- Half of a fixed vane ring between two spinning rotor discs in a vacuum pump. Two halves make a ring, and there are two such rings: 8,000 halves a year.
- The rotor is already in place, so each half slides in from the side past 40 mm disc hubs.
- Datum: the underside of the half's rim. Two rings grip it from above and below, outside 57 mm radius. A lip of 58.7 mm radius surrounds it.
- Disc below: its top is 1 mm under the datum. Disc above: its underside is 3.5 mm over it. Keep about 1 mm clear.
- The discs' blades reach from 41 to 56 mm radius at 22°, and turn clockwise seen from above, upper edge first, which drives the gas down. The vanes must slope the other way, flat enough to favour compression.
- Gas should not slip back inside the vanes.
- Clean vacuum, clamped with about 1.2 kN all round.

Eight thousand thin, identical pieces justify a die, so the half is stamped from 0.5 mm sheet and its vanes are bent in the same tool. Soft 5052-H32 takes the 0.5 mm inside bend.

There are 24 vanes to a half, from 41 to 55 mm radius. Each stays joined along one side to a 1.4 mm spoke (0.6 mm at the half's straight edge) and is cut free on the other three by a 0.6 mm slit, just wider than the sheet, so the punch survives. Bent up by 20°, the vane tips stand 2.2 mm above the datum. That leaves 1.3 mm to the disc above, against 1 mm below.

The rim goes out to 58.5 mm, which gives the spacers 1.5 mm to grip. Inside the vanes a flat band continues to 34 mm radius and lies 1 mm from the disc below, so it hinders backflow yet clears the hubs. The straight edge is cut back by 0.1 mm, so that two halves never ride on each other.

The part in FreeCAD (millimetres):

```python
"""Lower stator half."""

from math import radians, tan

import FreeCAD as App
import Part
from FreeCAD import Vector

SHEET_T = 0.5
RIM_R = 58.5
LOWER_STATOR = dict(bore=34, root=41, blades=48, angle=20)
VANE_TIP, SPOKE_W, SLIT_W, SPLIT_GAP, VANE_BEND_R, BEND_K = 55, 1.4, 0.6, 0.1, 0.5, 0.38

X, Y, Z = Vector(1, 0, 0), Vector(0, 1, 0), Vector(0, 0, 1)


def outline(corners):
    """The face inside a list of corners."""
    points = [Vector(*c) for c in corners]
    return Part.Face(Part.makePolygon(points + points[:1]))


def vane_angles(row):
    """Where the bend lines of a half's vanes lie; each vane rises on the anticlockwise side of its line."""
    return [k * 360 / row["blades"] for k in range(row["blades"] // 2)]


def vane_outline(row, slit=0):
    """A vane in the flat, its bend beginning on the x axis; with slit, the window that it leaves."""
    pitch = radians(360 / row["blades"])
    ends = (row["root"] - slit, VANE_TIP + slit)
    free = [(x, x * tan(pitch) - SPOKE_W - SLIT_W + slit, 0) for x in ends]
    return [*free, (ends[1], 0, 0), (ends[0], 0, 0)]


def make_vane(row):
    pivot = Vector(0, 0, SHEET_T + VANE_BEND_R)
    allowance = radians(row["angle"]) * (VANE_BEND_R + BEND_K * SHEET_T)
    section = outline([
        (row["root"], 0, 0),
        (VANE_TIP, 0, 0),
        (VANE_TIP, 0, SHEET_T),
        (row["root"], 0, SHEET_T),
    ])
    bend = section.revolve(pivot, X, row["angle"])
    flat = outline([(x, max(y - allowance, 0), 0) for x, y, z in vane_outline(row)])
    blade = flat.extrude(Z * SHEET_T).rotated(pivot, X, row["angle"])
    return bend.fuse(blade).removeSplitter()


row = LOWER_STATOR

vane = make_vane(row).translated(Y * (SPOKE_W / 2))
window = outline(vane_outline(row, SLIT_W)).extrude(Z * SHEET_T).translated(Y * (SPOKE_W / 2))
angles = vane_angles(row)

half = Part.makeCylinder(RIM_R, SHEET_T).cut(Part.makeCylinder(row["bore"], SHEET_T))
half = half.common(Part.makeBox(2 * RIM_R + 2, RIM_R + 1, SHEET_T, Vector(-RIM_R - 1, SPLIT_GAP, 0)))
half = half.cut([window.rotated(Vector(), Z, a) for a in angles])
half = half.fuse([vane.rotated(Vector(), Z, a) for a in angles])

result = half.removeSplitter()
Part.show(result)
```
